A toothed belt drives a spray carriage and returns over an idler. This is the fixed axle on which the idler runs, and by which the belt is tightened. The datum is the idler's middle, along the axle.

- Two ball bearings, 20 mm bore and 14 mm wide, centred at ±14. Their inner rings stand still.
- The axle's ends slide in slots 20.3 mm high, in side plates from ±75 to ±85, and may not stand out beyond them.
- Two M8 tension screws at ±55, square to the axle, pull it against the belt.
- Belt load: up to 4 kN, always toward the same side.
- Bearings, spacers and axle are assembled by hand, the axle from the side.
- Dry, oiled. Two in each machine, so 60 a year.

The axle is a beam held by two screws and loaded by two bearings. Each side carries 2 kN over 41 mm, from bearing to screw, which makes 82,000 N mm. On a diameter of 19.96 mm, with a section modulus of 781 mm³, that is 105 MPa. C45 takes it easily, and the cross holes lie at the screws, where the bending has run out.

It starts as 22 mm bar, turned to leave a grinding allowance and faced to 170 mm so that it ends flush with the side plates, with 1 mm lead-ins. Two M8 threads go straight across it at ±55 mm.

Then it is ground to 19.96 mm. The inner rings do not turn and the load never changes side, so a slip fit will not creep, and the axle can be pushed through bearings and spacers by hand. The same diameter slides in the 20.3 mm slots.

The part in build123d (millimetres):

```python
"""Idler axle."""

from build123d import *

BEAM_TUBE = (100, 150, 4)
BEAM_HALF = BEAM_TUBE[1] / 2
PLATE_T = 10
OUTER_HALF = BEAM_HALF + PLATE_T
TAKE_UP_X = 55
IDLER_BEARING = (20, 47, 14)
AXLE_D = 19.96
X = Vector(1, 0, 0)
Z = Vector(0, 0, 1)
BOTH = (-1, 1)
CUT = Mode.SUBTRACT


def aim(point, way, across=None):
    """A place whose z axis points along way."""
    return Plane(point, x_dir=across, z_dir=way).location


def bosses(d, length, points, way=Z, mode=Mode.ADD):
    with Locations(*(aim(p, way) for p in points)):
        Cylinder(d / 2, length, align=(Align.CENTER, Align.CENTER, Align.MIN), mode=mode)


def holes(d, depth, points, way=Z):
    bosses(d, depth, points, way, CUT)


def outline(points, plane=Plane.XY):
    """A sketch through corners (u, v) or (u, v, radius)."""
    with BuildSketch(plane) as sketch:
        Polygon(*(p[:2] for p in points), align=None)
        for u, v, radius in (p for p in points if len(p) == 3):
            fillet(sketch.vertices().sort_by_distance((u, v, 0))[0], radius)
    return sketch.sketch


def turned(profile, mode=Mode.ADD):
    """Revolves (diameter, z) corners about Z."""
    revolve(outline([(p[0] / 2, *p[1:]) for p in profile], Plane.XZ), Axis.Z, mode=mode)


def stepped(start, steps, lead=1):
    """The profile of a shaft from (diameter, end) steps, with a lead-in at both ends."""
    points = []
    for d, end in steps:
        points += [(d, start), (d, end)]
        start = end
    (d0, z0), (d1, z1) = points[0], points[-1]
    return [(0, z0), (d0 - 2 * lead, z0), (d0, z0 + lead), *points[1:-1], (d1, z1 - lead), (d1 - 2 * lead, z1), (0, z1)]


with BuildPart() as piece:
    turned(stepped(-OUTER_HALF, [(AXLE_D, OUTER_HALF)]))
    holes(8, IDLER_BEARING[0], [(-IDLER_BEARING[0] / 2, 0, s * TAKE_UP_X) for s in BOTH], X)

result = piece.part
```
